An optical encoder's detector board needs a carrier that places it true to the motor's shaft and keeps it there at around 100 °C. From its seat on the motor's bracket as datum, the bracket offers a 15 H7 bore in the middle, 1.5 mm long with free room behind it, and M2.5 threads on a 43 mm circle, two for this part at 115 and 245 degrees and three at 55, 180 and 305 for screws that pass through it; an 11 mm hub turns in the middle. The board is 0.8 mm thick, points towards 0 degrees, has 1.4 mm holes 12.6 mm out and 4.9 mm to either side, and a row of eight pin tails at 1.27 mm pitch, 21 mm out, that stand 0.8 mm below it. Its detector and mask rise 2.1 mm above the board's underside and must end 0.25 mm short of a disc at 4.35 mm. A dust ring of 48.4 mm bore slips over the edge; 20,000 a year.

The heights leave 4.35 - 0.25 - 2.1 = 2 mm for the plate. It must keep that thickness when hot, so I mould it in PPS-GF40, which is stiff and hardly creeps at 100 °C.

A collar of 14.94 mm, 1.6 mm long, centres it in the bracket's bore with 0.06 mm of play. The middle hole is 12.4 mm, which leaves 0.7 mm round the turning hub. The plate is 48.2 mm across and fits inside the dust ring.

Two pegs of 1.2 mm locate the board. They are 0.8 mm high and end level with its top. Its 1.4 mm holes leave it 0.1 mm of play each way and the pegs can't hold it down, so it is glued to the plate, and the mask is bonded on last, lined up on a jig that centres the collar. A slot 1.2 mm deep gives the pin tails 0.4 mm of air and keeps 0.8 mm of plastic under them. Five 2.8 mm holes clear the screws, and their uneven angles let the base go on only one way.

The model, in FreeCAD:

```python
"""Encoder base. Moulding; z = 0 lies on the bracket, whose register takes the collar."""

import math
import FreeCAD as App
import Part
from FreeCAD import Vector

LEAD_IN = 0.4
M25_CLEAR = 2.8
BASE_REGISTER = 15  # centres the encoder
ENCODER_SCREW_R = 21.5
BASE_SCREW_ANGLES = (115, 245)
BOARD_SCREW_ANGLES = (55, 180, 305)  # uneven, so that the encoder fits one way only
BASE_D, BASE_T, BASE_BORE, BASE_COLLAR, BASE_PLAY = 48.2, 2, 12.4, 1.6, 0.06
SENSOR_T = 0.8
SENSOR_PEG_X = 12.6
SENSOR_PEG_Y = 4.9
SENSOR_PEG = 1.2
HEADER_X = 21
HEADER_PINS = 8
HEADER_PITCH = 1.27
HEADER_TAIL = 0.8
HEADER_SLOT = 2


def polar(radius, degrees):
    return radius * math.cos(math.radians(degrees)), radius * math.sin(math.radians(degrees))


BASE_HOLES = [polar(ENCODER_SCREW_R, a) for a in BASE_SCREW_ANGLES]
BOARD_HOLES = [polar(ENCODER_SCREW_R, a) for a in BOARD_SCREW_ANGLES]
SENSOR_PEGS = [(SENSOR_PEG_X, side * SENSOR_PEG_Y) for side in (-1, 1)]


def half_section(*points):
    """Half of a round piece, as (radius, z) corners, ready to be revolved about z."""
    corners = [Vector(r, 0, z) for r, z in points]
    return Part.Face(Part.makePolygon(corners + corners[:1]))


collar = (BASE_REGISTER - BASE_PLAY) / 2
base = half_section(
    (BASE_BORE / 2, -BASE_COLLAR), (collar - LEAD_IN, -BASE_COLLAR), (collar, LEAD_IN - BASE_COLLAR), (collar, 0), (BASE_D / 2, 0),
    (BASE_D / 2, BASE_T - LEAD_IN), (BASE_D / 2 - LEAD_IN, BASE_T), (BASE_BORE / 2 + LEAD_IN / 2, BASE_T)
).revolve(Vector(0, 0, 0), Vector(0, 0, 1), 360)
holes = [Part.makeCylinder(M25_CLEAR / 2, BASE_T, Vector(x, y, 0)) for x, y in BASE_HOLES + BOARD_HOLES]

# room for the header's tails
r = HEADER_SLOT / 2
end = HEADER_PINS * HEADER_PITCH / 2
left, right = HEADER_X - r, HEADER_X + r
slot = Part.Face(Part.Wire([
    Part.LineSegment(Vector(right, -end, BASE_T), Vector(right, end, BASE_T)).toShape(),
    Part.Arc(Vector(right, end, BASE_T), Vector(HEADER_X, end + r, BASE_T), Vector(left, end, BASE_T)).toShape(),
    Part.LineSegment(Vector(left, end, BASE_T), Vector(left, -end, BASE_T)).toShape(),
    Part.Arc(Vector(left, -end, BASE_T), Vector(HEADER_X, -end - r, BASE_T), Vector(right, -end, BASE_T)).toShape(),
])).extrude(Vector(0, 0, -HEADER_TAIL - LEAD_IN))

pegs = [Part.makeCylinder(SENSOR_PEG / 2, SENSOR_T, Vector(x, y, BASE_T)) for x, y in SENSOR_PEGS]

result = base.cut(holes + [slot]).multiFuse(pegs).removeSplitter()
Part.show(result)
```
